- What a child's fingertip pushes to turn a toy robot on and off. It should be easy to spot on a white body.
- It moves a bought slide switch whose knob is 1.6 mm square and stands 6 mm above the switch's ears; travel 3 mm. Heights below are from the ears.
- The toy's wall lies over the switch, from 9.35 to 10.7 mm. Its slot is 3.9 wide and 7.6 long, centred on the travel.
- Outside, the slot lies in a recess 7.6 by 10.4 mm. Under the wall there is room 5.4 wide and 10.2 long.
- It goes in from inside, together with the switch, and must not come out through the slot.
- 100,000 a year.

A bright orange ABS moulding makes the switch easy to find without paint.

The button is 3.4 by 3.8 mm, so it has 0.4 mm to spare at each end of its 3 mm travel. It rises 2.8 mm above the recess's floor, and three grooves across its top give the fingertip grip.

A flange, 4.8 by 6.2 mm and 1 mm thick, runs 0.15 mm under the wall. It is 0.9 mm wider than the slot, which keeps the slider in. Over the full travel it sweeps 9.2 mm of the 10.2 available.

The switch's knob ends 3.2 mm below the flange's upper face, so a square stem reaches down to it. A pocket 1.7 mm square and 3 mm deep takes the knob with 0.1 mm of play, and the walls round it are about 1 mm thick.

The model, in CadQuery:

```python
"""Switch slider.

z = 0 is the flange's upper face, 9.2 mm above the switch's ears; +Z points out of the toy, and the slider travels along Y.
The sizes whose names end in _Y are heights from the seam of the toy's body, where the ears lie at 6.5.
"""

import cadquery as cq

SWITCH_FLOOR_Y = 17.2
SWITCH_TRAVEL = 3
SLIDER, SLIDER_Y, SLIDER_FLANGE_Y = (3.4, 3.8), 20, SWITCH_FLOOR_Y - 1.5
SWITCH_Y = 6.5
KNOB_W = 1.6
KNOB_L = 6

socket = SLIDER_FLANGE_Y - SWITCH_Y - KNOB_L

flange = (
    cq.Workplane("XY")
    .rect(SLIDER[0] + 1.4, SLIDER[1] + SWITCH_TRAVEL - 0.6)
    .extrude(-1)
)
grip = cq.Workplane("XY").rect(*SLIDER).extrude(SLIDER_Y - SLIDER_FLANGE_Y, taper=1)
grooves = (
    cq.Workplane("YZ", origin=(0, 0, SLIDER_Y - SLIDER_FLANGE_Y))
    .rarray(1.1, 1, 3, 1)
    .circle(0.3)
    .extrude(SLIDER[0] / 2, both=True)
)
stem = (
    cq.Workplane("XY", origin=(0, 0, -1))
    .rect(KNOB_W + 2.2, KNOB_W + 2.2)
    .extrude(-socket - 2, taper=1)
)
knob_hole = (
    cq.Workplane("XY", origin=(0, 0, -socket))
    .rect(KNOB_W + 0.1, KNOB_W + 0.1)
    .extrude(-4)
)

result = flange.union(grip).cut(grooves).union(stem).cut(knob_hole)
```
